Both drive wheels of an indoor robot hang on a rocker that swings from 6.5 degrees down to 5 degrees up, and this piece carries one end of its pivot on the chassis plate. Taking the plate's top as datum, the axis of the 7.94 mm steel pin lies 20 mm up, the rocker's 4 mm cheek runs just outboard, and the rocker's cross tube passes 28 mm ahead of the axis. The pin loads the piece with up to 300 N upward and 100 N fore and aft, nobody will ever grease it, and we need 120 a year.

The motion is slow and only a few degrees, so a separate bush isn't worth having. I make the whole block of acetal and let the pin run in it dry. The bore is 8 mm and 24 long. The combined load of 316 N over 8 x 24 mm is 1.65 MPa on average. But the cheek pulls on the pin outboard of the block: half the block, a gap of 0.5 mm and half the cheek put the load 12 + 0.5 + 2 = 14.5 mm from the middle of the bore. That makes the pressure at the bore's outer end 1 + 6 x 14.5 / 24 = 4.6 times the average, or 7.6 MPa. Acetal yields at about 65 MPa, so it bears this peak at so slow a motion.

The load pulls upward, so the block is held by through screws and not by threads in plastic. Two 5.5 mm holes run its full height, 10 mm before and behind the axis, which leaves 3.25 mm of material between each hole and the bore. The block is 32 deep, so its front face is 12 mm clear of the cross tube (10.7 mm with the wheels right down), and 32 high, with 8 mm of material over the bore. It is a plain block sawn from bar and drilled, with no tool to pay for.

The part in build123d (millimetres):

```python
"""Pivot block. Acetal: it is its own bearing."""

from build123d import *

CLEAR = {3: 3.4, 4: 4.5, 5: 5.5, 6: 6.6, 8: 9}  # clearance holes
PLATE_Z = 42
PLATE_T = 4
PLATE_TOP = PLATE_Z + PLATE_T
PIVOT_D = 8
BLOCK_W = 24
BLOCK_D = 32
BLOCK_H = 32
BLOCK_SCREWS = 20
BUFFER_H = 20


def at(frame, points, z=0, flip=False):
    """Places on a frame; a screw there points to the frame's -z, or to +z if flipped."""
    return [frame * Location((x, y, z), (180 * flip, 0, 0)) for x, y in points]


def rods(places, d, z0, z1, mode=Mode.ADD):
    add([Solid.make_cylinder(d / 2, z1 - z0, Plane.XY.offset(z0)).moved(p) for p in places], mode=mode)


WORLD = Location()
SIDEWAYS = Rot(0, 90, 0)  # turns z to +x, along the pin
BLOCK_HOLES = [(0, BLOCK_SCREWS / 2), (0, -BLOCK_SCREWS / 2)]
PIVOT_Z = PLATE_TOP + BUFFER_H  # the pin's axis, as high over the plate as the rubber buffers that stop the rocker

with BuildPart() as part:
    Box(BLOCK_W, BLOCK_D, BLOCK_H, align=(Align.CENTER, Align.CENTER, Align.MIN))
    rods([Location((0, 0, PIVOT_Z - PLATE_TOP)) * SIDEWAYS], PIVOT_D, -BLOCK_W, BLOCK_W, Mode.SUBTRACT)
    rods(at(WORLD, BLOCK_HOLES), CLEAR[5], 0, BLOCK_H, Mode.SUBTRACT)

result = part.part
```
